A thin signal cable leaves a motor's encoder cover through this piece. It guides the cable and closes its seal. Sizes in mm from the seat, centred on the cable.
- Seat: a shallow flat of 25.4 × 11.4 with corners R3.2, and a 5.5 hole in the middle.
- Fixing: two M2.5 × 10 screws with 5 mm heads, 9.5 either side along the long way; threads 4.2 deep.
- Cable: 5 across, square to the seat.
- Rubber bush round it: lip 8.7 across and 1.5 thick, then a cone from 7.8 to 7.1, 4.2 long in all. The lip wants about 20% squeeze; the cone must grip the jacket.
- Room: 20 outward.
- Factory limit: no moulded wall under 0.6.
- IP55, 20,000 a year.

The seat sets the outline: a block of 25 × 11 mm with R3 corners, 0.2 mm clear all round. It is PBT-GF30 V0, moulded with the parting at the seat, so one core side forms the bush's room and the screw holes.

The room gives the lip 1.2 mm of height, then tapers from 7.4 to 6.4 over 3.5 mm. This squeezes the cone by 0.23 mm a side, and space up to 7.6 takes the rubber that is pushed on. The block is 9 mm high, and the cable leaves by a hole that widens from 5.4 to 5.8.

Screw heads sit in recesses open at the block's ends, on floors 6.6 mm up. That leaves 3.4 mm of screw for the threads.

Solid corners this thick would sink, so four pockets of 2.4 mm rise from below. The wall between each pocket and the lip's room is just over 0.6 mm, the least we can mould.

CAD program (FreeCAD, mm):

```python
"""Encoder outlet."""

import math
import FreeCAD as App
import Part
from FreeCAD import Vector

DRAFT_PLASTIC = 0.5
SIGNAL_D = 5
SIGNAL_L = 11
SIGNAL_W = 25
SIGNAL_H = 9
SIGNAL_R = 3
SIGNAL_SCREW_Y, SIGNAL_SCREW_Z = 9.5, 6.6
SIGNAL_CORE_D, SIGNAL_CORES = 2.4, [(x, y) for x in (-3.1, 3.1) for y in (-5.9, 5.9)]  # pockets from below
SIGNAL_BUSH = (7.4, 6.4, 3.5, 7.6)
OUTLET_EDGE = 0.4
LIP_W = 0.65
LIP_ROOM = 1.2
LIP_PLAY = 0.45
CLEAR = {2: 2.4, 2.5: 2.9, 3: 3.4}


def lean(depth, angle):
    return depth * math.tan(math.radians(angle))


def edges_at(shape, z):
    """The edges centred at height z."""
    return [e for e in shape.Edges if abs(e.CenterOfMass.z - z) < 1e-3]


def section(points, radii=None):
    """Half a section through (r, z) points, revolved; radii rounds the corners, by their index."""
    corners = [Vector(r, 0, z) for r, z in points]
    half = Part.Face(Part.makePolygon(corners + corners[:1]))
    solid = half.revolve(Vector(0, 0, 0), Vector(0, 0, 1), 360)
    for k, radius in (radii or {}).items():
        r, z = points[k]
        rims = [e for e in edges_at(solid, z) if abs(e.Length - 2 * math.pi * r) < 1e-3]
        solid = solid.makeFillet(radius, rims)
    return solid


def bush_room(cable, foot, tip, cone, length, top):
    lip, end = foot / 2 + LIP_W + LIP_PLAY, tip / 2 - lean(length - cone - LIP_ROOM, DRAFT_PLASTIC)
    return section([(0, 0), (lip + 0.03, 0), (lip, LIP_ROOM), (foot / 2, LIP_ROOM), (tip / 2, LIP_ROOM + cone), (end, length), (cable / 2 + 0.2, length), (cable / 2 + 0.4, top), (0, top)],
                   {2: 0.15, 5: 0.3})


def rounded_rectangle(inset, z):
    """Outline of the outlet at height z, drawn in by inset."""
    x, y = SIGNAL_L / 2 - inset, SIGNAL_W / 2 - inset
    cx, cy = SIGNAL_L / 2 - SIGNAL_R, SIGNAL_W / 2 - SIGNAL_R
    d = (SIGNAL_R - inset) * math.sqrt(0.5)
    return Part.Wire([
        Part.LineSegment(Vector(-cx, -y, z), Vector(cx, -y, z)).toShape(),
        Part.Arc(Vector(cx, -y, z), Vector(cx + d, -cy - d, z), Vector(x, -cy, z)).toShape(),
        Part.LineSegment(Vector(x, -cy, z), Vector(x, cy, z)).toShape(),
        Part.Arc(Vector(x, cy, z), Vector(cx + d, cy + d, z), Vector(cx, y, z)).toShape(),
        Part.LineSegment(Vector(cx, y, z), Vector(-cx, y, z)).toShape(),
        Part.Arc(Vector(-cx, y, z), Vector(-cx - d, cy + d, z), Vector(-x, cy, z)).toShape(),
        Part.LineSegment(Vector(-x, cy, z), Vector(-x, -cy, z)).toShape(),
        Part.Arc(Vector(-x, -cy, z), Vector(-cx - d, -cy - d, z), Vector(-cx, -y, z)).toShape(),
    ])


def slot(r, z):
    """Outline of a screw slot at height z, open past the end of the outlet."""
    y0, y1 = SIGNAL_SCREW_Y, SIGNAL_SCREW_Y + 4
    return Part.Wire([
        Part.Arc(Vector(-r, y0, z), Vector(0, y0 - r, z), Vector(r, y0, z)).toShape(),
        Part.LineSegment(Vector(r, y0, z), Vector(r, y1, z)).toShape(),
        Part.Arc(Vector(r, y1, z), Vector(0, y1 + r, z), Vector(-r, y1, z)).toShape(),
        Part.LineSegment(Vector(-r, y1, z), Vector(-r, y0, z)).toShape(),
    ])


outlet = Part.makeLoft([rounded_rectangle(0, 0), rounded_rectangle(lean(SIGNAL_H, DRAFT_PLASTIC), SIGNAL_H)], True, True)
outlet = outlet.makeFillet(OUTLET_EDGE, edges_at(outlet, SIGNAL_H))
outlet = outlet.cut(bush_room(SIGNAL_D, *SIGNAL_BUSH, SIGNAL_H))

# screw slots, with rounded floors
slot_top = 5.6 / 2 + lean(SIGNAL_H - SIGNAL_SCREW_Z, 2 * DRAFT_PLASTIC)
screw_slot = Part.makeLoft([slot(5.6 / 2, SIGNAL_SCREW_Z), slot(slot_top, SIGNAL_H)], True, True)
screw_slot = screw_slot.makeFillet(0.3, edges_at(screw_slot, SIGNAL_SCREW_Z))
for angle in (0, 180):
    outlet = outlet.cut(screw_slot.rotated(Vector(0, 0, 0), Vector(0, 0, 1), angle))

# screw holes
screw_r = CLEAR[2.5] / 2 + 0.06
for y in (-SIGNAL_SCREW_Y, SIGNAL_SCREW_Y):
    outlet = outlet.cut(Part.makeCone(screw_r, screw_r - lean(SIGNAL_SCREW_Z, DRAFT_PLASTIC), SIGNAL_SCREW_Z, Vector(0, y, 0)))

# core pockets
core = Part.makeCone(SIGNAL_CORE_D / 2, SIGNAL_CORE_D / 2 - lean(SIGNAL_SCREW_Z, DRAFT_PLASTIC), SIGNAL_SCREW_Z)
core = core.makeFillet(OUTLET_EDGE, edges_at(core, SIGNAL_SCREW_Z))
for x, y in SIGNAL_CORES:
    outlet = outlet.cut(core.translated(Vector(x, y, 0)))

result = outlet.removeSplitter()
Part.show(result)
```
